Rigid right leg of a walking toy, carried round by a crank while a rocking arm guides its top. Datum: the crank pin's axis and the toy's middle plane; x toward the tail, y up, z outward.

- Crank pin: split peg, 4.4 mm, from z 15.1. Its 5 mm barbs catch at z 22.2.
- Rocking arm: a 3.2 mm hole at (-13.4, 25.3), z 19.4 to 20.9. The leg's end must not slip inward out of it.
- The gearbox's side is at z 11.2.
- Foot: its top is at y -27. A slot there, 9 mm long and 5.24 mm wide, is centred at x -6.2, z 17.9. Two 1.7 mm round bars cross it, 4.6 mm apart and 2.8 mm below the top. Ribs narrow its middle to 5.12 mm.
- The foot plugs on and off by hand.
- Nothing beyond z 30.
- A hand's 20 N may briefly pass through this leg alone.
- It should look like a dinosaur's thigh and shin.

Three joints and a face for show fit in one ABS shell, open toward the body and parted at its inner rim.

A 6.8 mm sleeve inside the thigh takes the crank pin. Its bore narrows from 4.6 to about 4.45 mm and ends at z 22.2, where the barbs catch. A web ties the sleeve to the thigh's wall. The thigh is a dome with 1 mm walls that reaches z 25.5; the shin's outer wall is 1.2 mm.

A tapering lever runs up to a 3 mm pin that points outward into the rocking arm. Behind the pin a skid stands 0.3 mm off the gearbox, so the pin can move inward by no more than that and stays in its hole.

At the ankle three prongs, 5.2 mm thick, enter the foot. The outer two are springs with 0.16 mm catches that snap under the bars. The middle one is gripped by the ribs. With all 20 N on it the leg has little margin, so that load is to be tested.

CAD program (build123d, mm):

```python
"""Right leg: drawn as the left one with z outward, then mirrored, so that the finished part's outward side is toward -Z."""

import math
from functools import cache
from build123d import *

WALL, STOUT_WALL = 1.0, 1.2  # the shell; the shin's outer wall
RIB = 1.0
DRAFT = 1.0  # degrees, on walls
CORE_DRAFT = 0.6  # degrees, on ribs, bosses and cores
PLAY = 0.2
FLOAT = 0.2  # end float
LEAD_IN = 0.3  # chamfers
EDGE_RADIUS, SMALL_RADIUS = 0.6, 0.4
TILT = 36.5  # the gearbox, nose up
THROW = 4.4
PEG_REACH = 31.5  # hip to the rocking arm's peg
COUPLER = 28.6  # crank pin to lever pin
ROCKER = 13  # the rocking arm, from its peg to the lever pin
SOLE = 31  # crank pin to sole
CRANK_ANGLE = -78  # the left crank, from the rearward horizontal
BODY_Z = 11.2
PEG_D = 4.4
SLEEVE_D, SLEEVE_Z, HIP_SLEEVE_Z = 6.8, 20.9, 22.2
LEG_Z = 15.3  # its inner rim
THIGH = [(-5.4, -15.9, 1.6), (3.2, -5.8, 25), (9.4, 3.8, 2), (4.4, 11.4, 16), (-4.6, 16.4, 5), (-14.8, 9, 14), (-17.8, -1, 22), (-16.4, -10, 3.5), (-11.2, -13.7, 18)]
THIGH_CROWN = (2, -1)  # the dome's sections shrink toward this point
THIGH_SHOULDER = [(21.4, 1), (22.8, 0.96), (23.9, 0.88), (24.6, 0.76)]  # z, scale
THIGH_DOME = [(24.6, 0.76), (25.1, 0.55), (25.4, 0.3), (25.5, 0.12)]
HIP_RECESS_D = 7
SHIN = [(-12.4, -27), (-1, -27), (3, -21.3, 10), (6.8, -12.8, 2), (0, -6), (-4.6, -12), (-5.4, -20.6, 7), (-12.4, -25.4)]
SHIN_ROOM = [(-7.6, -25.2), (-1.3, -25.2), (1.9, -20.6, 8), (5.2, -13, 1), (2.2, -10), (-3.7, -16.6), (-4.3, -21.4, 6)]
SHIN_Z = 21.7
TOE, TOE_Z = [(-15.4, -26.8), (-9.6, -26.8), (-9.6, -24.4), (-11, -23.2), (-15.4, -24.6)], 20.5
ANKLE_AT, ANKLE, ANKLE_ANGLE, ANKLE_Z = (-2.6, -22.8), (4.4, 3.4), 54, 22.3
ANKLE_BAR, ANKLE_BAR_Z = (2.4, 1.2), 22.7
KNEE_GROOVE = [(-4.8, -16.6), (-1, -13.2), (-1.9, -12.9), (2.4, -8), (1, -7), (-5.6, -14.6)]
LEVER_ROOT, LEVER_ROOT_WIDTH, LEVER_END_D, LEVER_Z = (-6.4, 11.6), 6.6, 5.2, 19.1
LEVER_PIN_D, LEVER_PIN_Z = 3, 21.9
SKID_D, SKID_Z = 4, BODY_Z + 0.3  # behind the pin: it bears on the gearbox, keeps the pin in its eye and spares the crank pin the leg's lean
TAB_X, TAB_DEPTH, TAB_Z, TAB_PRONG = -6.2, 3.9, (LEG_Z, 20.5), 1.0  # the tab that plugs into the foot
RUNG_D, RUNG_PITCH, RUNG_DROP, RUNG_CATCH = 1.7, 4.6, 2.8, 0.16  # its outer prongs snap under two rungs of the foot
RAIL_HEIGHT = 4


def polar(radius, angle, about=(0, 0)):
    return about[0] + radius * math.cos(math.radians(angle)), about[1] + radius * math.sin(math.radians(angle))


def bearing(a, b):
    """The direction from a to b, in degrees."""
    return math.degrees(math.atan2(b[1] - a[1], b[0] - a[0]))


def turn(point, angle, about=(0, 0)):
    """A point of a frame that stands at about and is turned by angle."""
    return polar(math.hypot(*point), bearing((0, 0), point) + angle, about)


def lever_pin(crank_pin):
    """Where the leg's lever meets the rocker."""
    span = math.dist(crank_pin, PEG)
    return polar(COUPLER, bearing(crank_pin, PEG) - math.degrees(math.acos((span**2 + COUPLER**2 - ROCKER**2) / (2 * span * COUPLER))), crank_pin)


HIP = (0, SOLE - polar(THROW, CRANK_ANGLE)[1])
PEG = polar(PEG_REACH, 180 - TILT, HIP)
LEFT_PIN = polar(THROW, CRANK_ANGLE, HIP)
LEFT_LEVER = lever_pin(LEFT_PIN)
LEG_LEVER = polar(COUPLER, bearing(LEFT_PIN, LEFT_LEVER))
TAB_HALF = (RUNG_PITCH + RUNG_D) / 2 + TAB_PRONG


def rectangle(x0, y0, x1, y1, *radius):
    return [(x0, y0, *radius), (x1, y0, *radius), (x1, y1, *radius), (x0, y1, *radius)]


def placed(corners, at, angle):
    return [(*turn(c[:2], angle, at), *c[2:]) for c in corners]


def inset(corners, by):
    """The outline moved inward, as the inside of a wall."""
    moved = []
    for before, corner, after in zip(corners[-1:] + corners[:-1], corners, corners[1:] + corners[:1]):
        bend = (bearing(corner, after) - bearing(before, corner) + 180) % 360 - 180
        point = polar(by / math.cos(math.radians(bend / 2)), bearing(before, corner) + bend / 2 + 90, corner)
        moved.append((*point, *(max(r - math.copysign(1, bend) * by, 0.25) for r in corner[2:])))
    return moved


def outline(corners, plane=Plane.XY):
    with BuildSketch() as sketch:
        Polygon(*(c[:2] for c in corners), align=None)
        for x, y, radius in (c for c in corners if len(c) == 3):
            fillet(sketch.vertices().sort_by_distance((x, y, 0))[0], radius)
    face = sketch.face()
    return plane * (face if face.normal_at().Z > 0 else -face)


def prism(corners, z0, z1, draft=CORE_DRAFT, mode=Mode.ADD):
    """An outline at z0, carried to z1 and narrowing on the way by its draft."""
    face = outline(corners, Plane.XY.offset(z0))
    if not draft:
        return extrude(face, abs(z1 - z0), dir=(0, 0, z1 - z0), mode=mode)
    return loft([face, outline(inset(corners, abs(z1 - z0) * math.tan(math.radians(draft))), Plane.XY.offset(z1))], ruled=True, mode=mode)


def turned(at, steps, mode=Mode.ADD, plane=Plane.XY):
    """A round feature through (diameter, z) steps."""
    profile = outline([(0, steps[0][1]), *((d / 2, z) for d, z in steps), (0, steps[-1][1])], Plane.XZ)
    return revolve(plane * Pos(*at) * profile, Axis(plane.from_local_coords((*at, 0)), plane.z_dir), mode=mode)


def taper(length, draft=CORE_DRAFT):
    """What a diameter loses to draft."""
    return 2 * abs(length) * math.tan(math.radians(draft))


def boss(at, d, root, tip, mode=Mode.ADD):
    """A drafted post or core, d across at its tip."""
    return turned(at, [(d + taper(tip - root), root), (d, tip)], mode)


def sleeve_bore(mouth, end=SLEEVE_Z):
    """The bore that rides on a split peg."""
    d = PEG_D + PLAY
    turned((0, 0), [(d + 2 * LEAD_IN, mouth), (d, mouth + LEAD_IN), (d - taper(end - mouth), end)], Mode.SUBTRACT)


def peg(at, d, root, tip, plane=Plane.XY):
    """A straight peg with a lead-in."""
    return turned(at, [(d, root), (d, tip + math.copysign(LEAD_IN, root - tip)), (d - 2 * LEAD_IN, tip)], plane=plane)


def lever(root, root_width, end, end_d):
    """A tapering arm with a round end."""
    length, radius = math.dist(root, end), end_d / 2
    return placed([(0, -root_width / 2), (length + radius, -radius, radius - LEAD_IN), (length + radius, radius, radius - LEAD_IN), (0, root_width / 2)], root, bearing(root, end))


def thigh_solid(wall=0.0):
    """The domed thigh, or with a wall its room."""
    rim = inset(THIGH, wall)
    eaves = inset(rim, (THIGH_SHOULDER[0][0] - LEG_Z) * math.tan(math.radians(1.5 * DRAFT)))

    def section(z, size):
        x0, y0 = THIGH_CROWN
        return outline([(x0 + (x - x0) * size, y0 + (y - y0) * size, r * size) for x, y, r in eaves], Plane.XY.offset(z - wall * min(0.4 + 3 * (1 - size), 1)))

    with BuildPart() as thigh:
        loft([outline(rim, Plane.XY.offset(LEG_Z)), section(*THIGH_SHOULDER[0])], ruled=True)
        loft([section(*row) for row in THIGH_SHOULDER])
        loft([section(*row) for row in THIGH_DOME])
    return thigh.part


def leg_tab():
    return rectangle(TAB_X - TAB_HALF, RAIL_HEIGHT - SOLE - TAB_DEPTH, TAB_X + TAB_HALF, RAIL_HEIGHT - SOLE + LEAD_IN)


@cache
def make_left_leg():
    arm = lever(LEVER_ROOT, LEVER_ROOT_WIDTH, LEG_LEVER, LEVER_END_D)
    along = bearing(LEVER_ROOT, LEG_LEVER)
    with BuildPart() as leg:
        prism(SHIN, LEG_Z, SHIN_Z, DRAFT)
        fillet(leg.edges().group_by(Axis.Z)[-1], EDGE_RADIUS)
        prism(KNEE_GROOVE, SHIN_Z, SHIN_Z - WALL / 2, 0, Mode.SUBTRACT)
        with BuildPart() as upright:
            prism(arm, LEG_Z, LEVER_Z, DRAFT)
            fillet(upright.edges().group_by(Axis.Z)[-1], EDGE_RADIUS)
        with BuildPart() as toe:
            prism(TOE, LEG_Z, TOE_Z, DRAFT)
            chamfer(toe.edges().group_by(Axis.Z)[-1], 2 * LEAD_IN)
        prism(placed(rectangle(-ANKLE[0] / 2, -ANKLE[1] / 2, ANKLE[0] / 2, ANKLE[1] / 2), ANKLE_AT, ANKLE_ANGLE), SHIN_Z, ANKLE_Z, 25)
        prism(placed(rectangle(-ANKLE_BAR[0] / 2, -ANKLE_BAR[1] / 2, ANKLE_BAR[0] / 2, ANKLE_BAR[1] / 2), ANKLE_AT, ANKLE_ANGLE), ANKLE_Z, ANKLE_BAR_Z, 25)
        add(thigh_solid())
        with BuildPart(mode=Mode.SUBTRACT):  # the thigh's room, less the hip sleeve and its web to the wall
            add(thigh_solid(WALL))
            turned((0, 0), [(SLEEVE_D, LEG_Z), (SLEEVE_D + FLOAT, HIP_SLEEVE_Z - WALL), (HIP_RECESS_D + 2 * RIB, HIP_SLEEVE_Z - WALL), (HIP_RECESS_D + 2 * STOUT_WALL, THIGH_DOME[-1][0])], Mode.SUBTRACT)
            prism(placed(rectangle(0, -SLEEVE_D / 2 + RIB, SLEEVE_D, SLEEVE_D / 2 - RIB), (0, 0), bearing(THIGH[1], THIGH[2]) - 90), THIGH_DOME[-1][0], LEG_Z, mode=Mode.SUBTRACT)
        prism(SHIN_ROOM, LEG_Z, SHIN_Z - STOUT_WALL, DRAFT, Mode.SUBTRACT)
        prism(placed(rectangle(4.4, WALL - LEVER_END_D / 2, math.dist(LEVER_ROOT, LEG_LEVER) - SKID_D / 2 - FLOAT, LEVER_END_D / 2 - WALL, 0.8), LEVER_ROOT, along), LEG_Z, LEVER_Z - WALL, DRAFT, Mode.SUBTRACT)
        sleeve_bore(LEG_Z, HIP_SLEEVE_Z)
        boss((0, 0), HIP_RECESS_D, THIGH_DOME[-1][0] + 1, HIP_SLEEVE_Z, Mode.SUBTRACT)
        peg(LEG_LEVER, LEVER_PIN_D, LEVER_Z, LEVER_PIN_Z)
        turned(LEG_LEVER, [(SKID_D + taper(LEG_Z - SKID_Z), LEG_Z), (SKID_D, SKID_Z + FLOAT), (SKID_D - 2 * FLOAT, SKID_Z)])
        boss(LEG_LEVER, SKID_D - 2 * WALL - FLOAT, SKID_Z, LEVER_Z - 2 * WALL, Mode.SUBTRACT)
        with BuildPart() as tab:
            prism(leg_tab(), *TAB_Z)
            chamfer(tab.edges().filter_by(Axis.X).sort_by(Axis.Y)[:2], LEAD_IN)
        for side in (-1, 1):
            x, y, half = TAB_X + side * RUNG_PITCH / 2, RAIL_HEIGHT - SOLE - RUNG_DROP, RUNG_D / 2
            tip, throat = RUNG_DROP - TAB_DEPTH - FLOAT / 2, -math.sqrt(half**2 - (half - RUNG_CATCH) ** 2)
            gap = [(half, RUNG_DROP + LEAD_IN, SMALL_RADIUS), (-half, RUNG_DROP + LEAD_IN, SMALL_RADIUS), (-half, throat), (-half - FLOAT, tip), (half + FLOAT / 2, tip), (half - RUNG_CATCH, throat), (half, throat + LEAD_IN)]
            prism(inset([(x + side * u, y + v, *radius) for u, v, *radius in gap][::side], -taper(SHIN_Z - sum(TAB_Z) / 2) / 2), SHIN_Z, LEG_Z, mode=Mode.SUBTRACT)
    return leg.part


part = make_left_leg()

with BuildPart() as piece:
    add(part)
    mirror(about=Plane.XY, mode=Mode.REPLACE)

result = piece.part
```
